Cover of a robotic mower left out in sun and rain; 50,000 a year. Millimetres from the ground under the front axle's middle: x left, y rearward, z up; every x has a twin at −x.

- Tub: meets it along y,z (−110,113),(64,149),(146,128),(545,208). Screws rise from below at (39,−42,136),(42,44,172),(198,170,160),(198,285,172),(60,372,212),(50,466,202).
- Two spring towers enter through the flanks, leaning 20°, up to 100 N each; screws from below at (41,−21,144),(53,32,164).
- Camera foot: seat rises 12° rearward from (y82,z194); screws (36,89),(41,172). The camera's plug, 9.5 thick, passes through the seat at (0,136); the head's M3 screws go up through it at (15,105.5).
- Range sensors' 17.4 holes: (0,48,199) facing ahead; (110,185,208) facing 20° ahead of sideways; all 6° up.
- Stop button: 8.4 stem at y362, in a spring 16 across of 1 mm wire; hem to z225, one switch (24,370).
- Soft keys (45,312),(11,292) on z235.5; their board, screws (28,311),(38,270,225).
- Rain pins, 3 thick, (4,249,237).
- Lamp windows: (245,303),(245,349),(218,348),(222,311).

Sun all season and one large visible surface point to ASA, injection moulded with a 3 mm wall. The mould parts at the hem. Only the three sensor holes and the four slots for the spring towers need slides, so each sensor hole is drawn along the nearest machine axis, although the sensor itself looks a little off it.

All tub screws come from below into hanging bosses of 7.6 mm with blind pilots, which keeps heads and water paths off the top. The towers' screws sit in bosses of the same kind, close behind the flank that takes the springs' push. Pilots 12 mm deep would do for the screws, but would leave the bosses under the visible top solid above them, up to 8 mm across and 5 to 11 mm through to the outside, with sink marks there. So their core pins run on to 2 mm under the outside. That leaves a ring of (8 − 2.8) / 2 = 2.6 mm in place of the lump; on a 3 mm wall it can still show faintly. The pins' ends follow the slope of the top, so the pins are keyed against turning.

The stop button gets a well with a 32 mm long guide tube, so that a blow on its corner doesn't jam the stem. Well and camera recess would hold rain, so both have drain holes. The floor round the rain pins falls 1 degree to the front and runs out on the crown. Hoods swell round the three sensors and give each a flat face square to its view.

CAD program (build123d, mm):

```python
"""Top shell."""

import functools
import math
from bisect import bisect
from itertools import accumulate
from build123d import *

WALL = 3
GLUE_GAP = 0.1
FILLET = 1.5
ROOT_FILLET = 0.75
SMALL, MEDIUM, LARGE = 2.9, 3.5, 4.2  # thread-forming screws
PILOT = {SMALL: 2.3, MEDIUM: 2.8, LARGE: 3.3}
BOSS = {SMALL: 6.4, MEDIUM: 7.6, LARGE: 9}
PIN_SKIN = 2  # left between the outside and the core pins of the hanging bosses, against sink marks
SEAM = [(-110, 113), (64, 149), (146, 128), (545, 208)]  # y, z of the joint between shell and chassis
SEAM_GAP, SKIN_FOOT, SKIN_SECTIONS = 0.3, 60, 96
SKIN = [
    ((-104, 96), (14, -104, 94), (16, -104, 86), (17, -104, 78), (18, -104, 70), 0),
    ((-102, 127), (38, -98, 125), (41, -100, 103), (43, -101, 88), (44, -101, 76), 22),
    ((-25, 169), (55, -25, 163), (58, -25, 140), (60, -25, 122), (61, -25, 108), 60),
    ((55, 201), (70, 55, 195), (75, 63, 174), (76, 61, 163), (78, 57, 151), 14),
    ((115, 221), (70, 115, 215), (79, 112, 196), (142, 103, 187), (150, 89, 149), 60),
    ((185, 234), (65, 185, 230), (82, 185, 215), (227, 150, 171), (246, 131, 137), 30),
    ((265, 241), (62, 265, 238), (100, 260, 228), (223, 250, 177), (240, 255, 156), 60),
    ((345, 242), (56, 340, 239), (100, 335, 229), (215, 337, 190), (235, 357, 175), 8),
    ((430, 237), (22, 428, 236), (39, 426, 235), (58, 425, 232), (69, 459, 197), 12),
    ((527, 224), (12, 527, 223), (23, 527, 222), (35, 526, 221), (44, 535, 201), 13),
    ((537, 180), (8, 537, 179), (14, 537, 177), (18, 537, 172), (20, 537, 160), 0),
]
SKIN_BLENDS = (7, 14, 12, 7)  # across: spine edge, valley, shoulder, hem
EYES = [((0, 48, 199), -90, 28), ((110, 185, 208), -20, 60), ((-110, 185, 208), -160, 60)]  # place, bearing, length of the hood
EYE_TILT = 6
EYE_HOLE_D = 17.2
EYE_SEAT = 4.6
LAMP_PLAN = [(245, 303), (245, 349), (218, 348, 1), (222, 311, 1)]
RAIN_Y, RAIN_Z, RAIN_PITCH, RAIN_FALL = 249, 237.2, 8, 1  # the floor falls to the front, and runs out on the crown
KEYPAD_Z, KEYS = 235.5, [(45, 312), (-45, 312), (11, 292), (-11, 292)]
KEYPAD_HALF = [(24, 277, 10), (31, 296, 8), (56, 294, 12), (63, 316, 12), (42, 332, 12), (24, 307, 9)]
KEY_BOARD_Z = 223
KEY_BOARD_SCREWS = [(28, 311), (-28, 311), (38, 270), (-38, 270)]
BOARD_T = 1.6
STOP_Y = 362
STOP_WELL_Z = 222
STOP_TOP_Z = 248
STOP_HALF, STOP_BEVEL_Z = [(19, 324, 5), (49, 370, 5), (37, 388, 5)], 236.5
STOP_SWITCH_AT, STOP_SPRING_D, STOP_STEM_D, STOP_GUIDE = (24, 370), 16, 8.8, (209, 241)
SHELL_DRAINS = [(45, 75.5, 193, 3), (30, 381, STOP_WELL_Z, 4)]  # x, y, floor and size, in the camera's recess and the button's well
CAMERA_SLOPE, CAMERA_SEAT = 12, (82, 194)  # the sloping seat in the shell: angle, and y, z of its front
CAMERA_RECESS = [(57, 71, 8), (54, 184, 8)]
CAMERA_SCREWS = [(36, 89), (-36, 89), (41, 172), (-41, 172)]
CAMERA_CABLE_Y = 136
HEAD_SCREWS = [(15, 105.5), (-15, 105.5)]
CAMERA_HOLE_D = 11
SHELL_SCREWS = [(39, -42, 136), (42, 44, 172), (198, 170, 160), (198, 285, 172), (60, 372, 212), (50, 466, 202)]  # x, y, and z of the boss's lower end
TOWER_AT = (96, -5, 156)
TOWER_LEAN = 20
TOWER_SCREWS = [(41, -21), (53, 32)]
TAB_TOP = -5.5
GIRDER_Z = -14
GIRDER_W = 16


def rise(degrees):
    return math.tan(math.radians(degrees))


def both(half):
    """A whole outline from its +x half, which is listed front to rear."""
    return [*half, *[(-x, *rest) for x, *rest in reversed(half)]]


def oblong(x0, x1, y0, y1, r=0):
    return [(x1, y0, r), (x1, y1, r), (x0, y1, r), (x0, y0, r)]


def pairs(spots):
    """Each spot and its twin on the other side."""
    return [(side * x, *rest) for x, *rest in spots for side in (1, -1)]


def outline(corners, inset=0.0, z=0.0):
    """A closed wire through corners (x, y) or (x, y, radius), moved inward by inset."""
    points = [Vector(c[0], c[1], z) for c in corners]
    hand = math.copysign(1, sum(a.X * b.Y - b.X * a.Y for a, b in zip(points, points[1:] + points[:1])))
    bends = []
    for k, (point, corner) in enumerate(zip(points, corners)):
        come, go = (point - points[k - 1]).normalized(), (points[(k + 1) % len(points)] - point).normalized()
        turn = math.atan2(come.cross(go).Z, come.dot(go)) * hand
        inward = Vector(0, 0, hand).cross(come + go).normalized()
        point += inward * (inset / math.cos(turn / 2))
        r = max(corner[2] - math.copysign(1, turn) * inset, 0.3) if len(corner) > 2 and corner[2] else 0
        back = r * abs(math.tan(turn / 2))
        bends.append((point - come * back, point + inward * math.copysign(r / math.cos(turn / 2) - r, turn), point + go * back))
    edges = []
    for (start, middle, end), following in zip(bends, bends[1:] + bends[:1]):
        if (end - start).length > 1e-6:
            edges.append(Edge.make_three_point_arc(start, middle, end))
        edges.append(Edge.make_line(end, following[0]))
    return Wire(edges)


def prism(corners, z0, z1, inset=0.0, draft=1.0):
    """An outline drawn at z0 and extruded to z1; it narrows on the way by the draft, or widens if that is negative."""
    if not draft:
        return Solid.extrude(Face(outline(corners, inset, z0)), (0, 0, z1 - z0))
    return Solid.make_loft([outline(corners, inset, z0), outline(corners, inset + abs(z1 - z0) * rise(draft), z1)], ruled=True)


def post(x, y, root, tip, d, draft=1.0):
    """An upright boss or core pin, d across at its tip and thicker at its root."""
    seat = Plane((x, y, root), x_dir=(1, 0, 0), z_dir=(0, 0, tip - root))
    if not draft:
        return Solid.make_cylinder(d / 2, abs(tip - root), seat)
    return Solid.make_cone(d / 2 + abs(tip - root) * rise(draft), d / 2, abs(tip - root), seat)


def drilled(x, y, top, bottom, d):
    return post(x, y, top, bottom, d, 0)


def pilot(x, y, mouth, bottom, size):
    """The hole that a thread-forming screw goes into."""
    return drilled(x, y, mouth, bottom, PILOT[size])


def rounded(shape, way, radius):
    """A block or pocket with a radius round the face that lies furthest that way."""
    return shape.fillet(radius, shape.faces().sort_by(Axis((0, 0, 0), way))[-1].edges())


def across(profile, x0, x1, inset=0.0, draft=0.0):
    """A side view (y, z) extruded from x0 to x1."""
    return Plane.YZ * prism(profile, x0, x1, inset, draft)


def twins(*shapes):
    """Features of the left side, and their mirror images."""
    return [*shapes, *[shape.mirror(Plane.YZ) for shape in shapes]]


def cut(*shapes):
    add(list(shapes), mode=Mode.SUBTRACT)


def eased(points, blends):
    """A line of points with each corner blended over its length."""
    out = [points[0]]
    for before, corner, after, blend in zip(points, points[1:], points[2:], blends):
        a, b = (corner + (p - corner) * min(blend / (p - corner).length, 0.36) for p in (before, after))
        out += [a, (a + b + corner * 2) / 4, b]
    return [*out, points[-1]]


def refined(points):
    """The same line with twice the points, and smoother."""
    return [points[0], *[a + (b - a) * t for a, b in zip(points, points[1:]) for t in (0.25, 0.75)][1:-1], points[-1]]


def facing(origin, way):
    """A place whose z points the given way."""
    return Location(Plane(origin, z_dir=way))


DOWN = (0, 0, -1)
TOWER = Plane(TOWER_AT, x_dir=(1, 0, 0), z_dir=(0, -math.sin(math.radians(TOWER_LEAN)), math.cos(math.radians(TOWER_LEAN))))


def camera_z(y):
    return CAMERA_SEAT[1] + (y - CAMERA_SEAT[0]) * rise(CAMERA_SLOPE)


def tab_z(y):
    """The top of the spring tower's tabs."""
    return TOWER_AT[2] + (y - TOWER_AT[1]) * rise(TOWER_LEAN) + TAB_TOP / math.cos(math.radians(TOWER_LEAN))


def eye_plane(place, bearing):
    turn, tilt = math.radians(bearing), math.radians(EYE_TILT)
    way = Vector(math.cos(turn) * math.cos(tilt), math.sin(turn) * math.cos(tilt), math.sin(tilt))
    return Plane(place, x_dir=(-math.sin(turn), math.cos(turn), 0), z_dir=way)


@functools.cache
def skin_net():
    """The control points of the shell, a row for each section."""
    stations = [[Vector(0, *crown), *map(Vector, lines)] for crown, *lines, _ in SKIN]
    lines = []
    for k, line in enumerate(zip(*stations)):
        blends = [row[-1] for row in SKIN[1:-1]] if k > 1 else [10, *[60] * (len(SKIN) - 4), 9]
        lines.append(refined(refined(refined(eased(line, blends)))))
    net = []
    for crown, edge, *rest in zip(*lines):
        foot = Vector(rest[-1].X + (rest[-1].Z - SKIN_FOOT) * rise(2), rest[-1].Y, SKIN_FOOT)
        half = refined(eased([Vector(-edge.X, edge.Y, edge.Z), crown, edge, *rest, foot], (60, *SKIN_BLENDS))[1:])[2:]
        net.append([*[Vector(-p.X, p.Y, p.Z) for p in reversed(half)], *half])
    return net


@functools.cache
def skin(inset=0.0):
    """The shell's plain body, lofted through evenly spaced sections; with inset, the room inside."""
    def way(line, k):
        return sum(((line[i + 1] - line[i]).normalized() for i in (k - 1, k) if 0 <= i < len(line) - 1), Vector())

    net, columns, rows = skin_net(), list(zip(*skin_net())), []
    for i, row in enumerate(net):
        normals = [way(row, k).cross(way(columns[k], i)).normalized() if 0 < i < len(net) - 1 else Vector(0, 1 if i else -1) for k in range(len(row))]
        rows.append([p - n * inset for p, n in zip(row, normals)])
    run = [0, *accumulate(sum((q - p).length for p, q in zip(a, b)) for a, b in zip(rows, rows[1:]))]
    knots = [0, 0, 0, *range(len(net[0]) - 2), *[len(net[0]) - 3] * 3]
    sections = []
    for k in range(SKIN_SECTIONS):
        s = run[-1] * k / (SKIN_SECTIONS - 1)
        i = min(bisect(run, s), len(run) - 1) - 1
        points = [p + (q - p) * ((s - run[i]) / (run[i + 1] - run[i])) for p, q in zip(rows[i], rows[i + 1])]
        sections.append(Wire([Edge.make_bspline(points, knots, 3), Edge.make_line(points[-1], points[0])]))
    return Solid.make_loft(sections)


def under_seam(lift=0.0):
    return across([*[(y, z + lift) for y, z in SEAM], (SEAM[-1][0], 0), (SEAM[0][0], 0)], -300, 300)


def hood(length, inset):
    """The swelling round an ultrasonic eye, which looks along z."""
    sections = []
    for z, slope, r, top in ((-inset, 72, 11.5, 11.5), (-6.5 - inset / 2, 42, 14, 14), (-15, 38, 16, 15), (inset - length, 38, 16, length * 0.65 - 26)):
        apex = top - r + r / math.cos(math.radians(slope))
        half = (apex + 26) / rise(slope)
        sections.append(outline([(half, -26), (0, apex, r), (-half, -26)], inset, z))
    return Solid.make_loft(sections, ruled=True)


def recess(corners, floor, inset, angle, top=260):
    """A pocket in the shell, whose walls open upward from its floor."""
    pocket = prism(corners, floor, top, inset, 0)
    return pocket.draft([face for face in pocket.faces() if abs(face.normal_at().Z) < 0.5], Plane.XY.offset(floor), -angle)


def shell_form(inset):
    """The shell's outside, or with inset its inside: the plain body with its recesses and hoods."""
    seat = Plane((0, 0, camera_z(0)), x_dir=(1, 0, 0), z_dir=(0, -rise(CAMERA_SLOPE), 1))
    stretch = 1 / math.cos(math.radians(CAMERA_SLOPE))
    with BuildPart() as form:
        add(skin(inset) - under_seam(SEAM_GAP - inset))
        cut(
            seat * rounded(recess(both([(x, y * stretch, r) for x, y, r in CAMERA_RECESS]), -inset, -inset * 0.6, 32, 30), DOWN, FILLET + inset),
            rounded(recess(both(STOP_HALF), STOP_WELL_Z - inset, -0.8 - inset * 0.85, 1.5), DOWN, ROOT_FILLET + inset),
            recess(both(STOP_HALF), STOP_BEVEL_Z - inset / 2, -0.7 - inset * 0.85, 40, STOP_TOP_Z),
            recess(both(KEYPAD_HALF), KEYPAD_Z - inset, -0.1 - inset * 0.6, 3),
            Pos(0, RAIN_Y, RAIN_Z) * Rot(RAIN_FALL, 0, 0) * recess(oblong(-9, 9, -34, 7, 3), -inset, -inset * 0.8, 10, 8),
            *[eye_plane(place, bearing) * post(0, 9.5, 75, -6 - inset, 44 + 2 * inset, 6.5) for place, bearing, _ in EYES],
        )
        add([eye_plane(place, bearing) * hood(length, inset) for place, bearing, length in EYES])
    return form.part


def eye_way(bearing):
    """The machine's axis that lies nearest to an eye's; the slide that forms its hole draws that way."""
    turn = math.radians(90 * round(bearing / 90))
    return Vector(round(math.cos(turn)), round(math.sin(turn)), 0)


def eye_hole(way, d, depth, reach):
    """A hole through the hood's face, in the eye's own place, along a way that leans from its axis."""
    return facing((0, 0, -WALL / 2), way) * post(0, 0, reach, -10, d, 0.6) - drilled(0, 0, -depth, -40, 60)


def eye_holes(reach=7):
    eyes = [(eye_plane(place, bearing), eye_way(bearing)) for place, bearing, _ in EYES]
    return [eye * eye_hole(eye.to_local_coords(eye.origin + way), EYE_HOLE_D, EYE_SEAT, reach) for eye, way in eyes]


def tab_plan(x, y, inner, outer, gap=0.0):
    """A tab of the spring tower, in the tower's own plane."""
    at = TOWER.to_local_coords(Vector(x, y, tab_z(y)))
    return oblong(at.X + inner, at.X + outer, at.Y - GIRDER_W / 2 - gap, at.Y + GIRDER_W / 2 + gap, 2)


def tab_slots(reach=30):
    return [TOWER * prism(tab_plan(x, y, 6, reach, 0.3), TAB_TOP + 0.1, GIRDER_Z - 0.2, draft=0) for x, y in TOWER_SCREWS]


def lamp_window(gap=0.0):
    return recess(LAMP_PLAN, 150, gap, 1, 200)


@functools.cache
def make_top_shell():
    """White ASA cover. It is screwed from below, and carries the spring towers, sensors, keys and stop button."""
    room = shell_form(WALL)
    hanging = [(x, y, z, MEDIUM) for x, y, z in pairs(SHELL_SCREWS)] + [(x, y, KEY_BOARD_Z + BOARD_T, SMALL) for x, y in KEY_BOARD_SCREWS]
    # Core pins, drawn too long and trimmed under the outside; the first two of the key board end under the keypad's floor
    pins = [(x, y, z - 1, z + (9 if (x, y) in KEY_BOARD_SCREWS[:2] else 40), size) for x, y, z, size in hanging]
    pins += [(x, y, tab_z(y) - 3, tab_z(y) + 40, MEDIUM) for x, y in pairs(TOWER_SCREWS)]
    tower_bosses = [post(x, y, 200, tab_z(y) - 3, BOSS[MEDIUM], 0.6) - TOWER * prism(oblong(-90, 0, -60, 60), TAB_TOP, -30, draft=0) for x, y in TOWER_SCREWS]
    with BuildPart() as hollow:
        add(room)
        cut(
            *[post(x, y, min(z + 40, 245), z, BOSS[size], 0.6) for x, y, z, size in hanging],
            *twins(*tower_bosses),
            *[post(x, y, camera_z(y) + 5, camera_z(y) - 11, BOSS[MEDIUM]) for x, y in CAMERA_SCREWS],
            *[post(x, RAIN_Y, RAIN_Z, RAIN_Z - 7, 6) for x in (RAIN_PITCH / 2, -RAIN_PITCH / 2)],
            post(0, STOP_Y, STOP_WELL_Z, STOP_GUIDE[0], STOP_SPRING_D - 3, 0.6),
        )
    with BuildPart() as shell:
        add(shell_form(0))
        cut(hollow.part)
        add(post(0, STOP_Y, STOP_WELL_Z - 1, STOP_GUIDE[1], STOP_SPRING_D - 3, 0.6))
        cut(
            *[pilot(*pin) & skin(PIN_SKIN) for pin in pins],
            *[pilot(x, y, camera_z(y) + 2, camera_z(y) - 9, MEDIUM) for x, y in CAMERA_SCREWS],
            *[drilled(x, RAIN_Y, RAIN_Z + 1, RAIN_Z - 8, 3 + GLUE_GAP) for x in (RAIN_PITCH / 2, -RAIN_PITCH / 2)],
            *[drilled(x, y, KEYPAD_Z + 1, KEYPAD_Z - 8, 6) for x, y in KEYS],
            post(0, STOP_Y, STOP_GUIDE[1] + 1, STOP_GUIDE[0] - 1, STOP_STEM_D, 0.5),
            *[drilled(x, y, z + 3, z - 6, d) for x, y, z, d in pairs(SHELL_DRAINS)],
            drilled(*STOP_SWITCH_AT, STOP_WELL_Z + 1, STOP_WELL_Z - 4, 10),
            post(0, CAMERA_CABLE_Y, camera_z(CAMERA_CABLE_Y) + 5, camera_z(CAMERA_CABLE_Y) - 7, CAMERA_HOLE_D + 6, 2),
            *[post(x, y, camera_z(y) + 5, camera_z(y) - 7, 7.5, 2) for x, y in HEAD_SCREWS],
            *eye_holes(),
            *twins(lamp_window(), *tab_slots()),
        )
    return shell.part


result = make_top_shell()
```
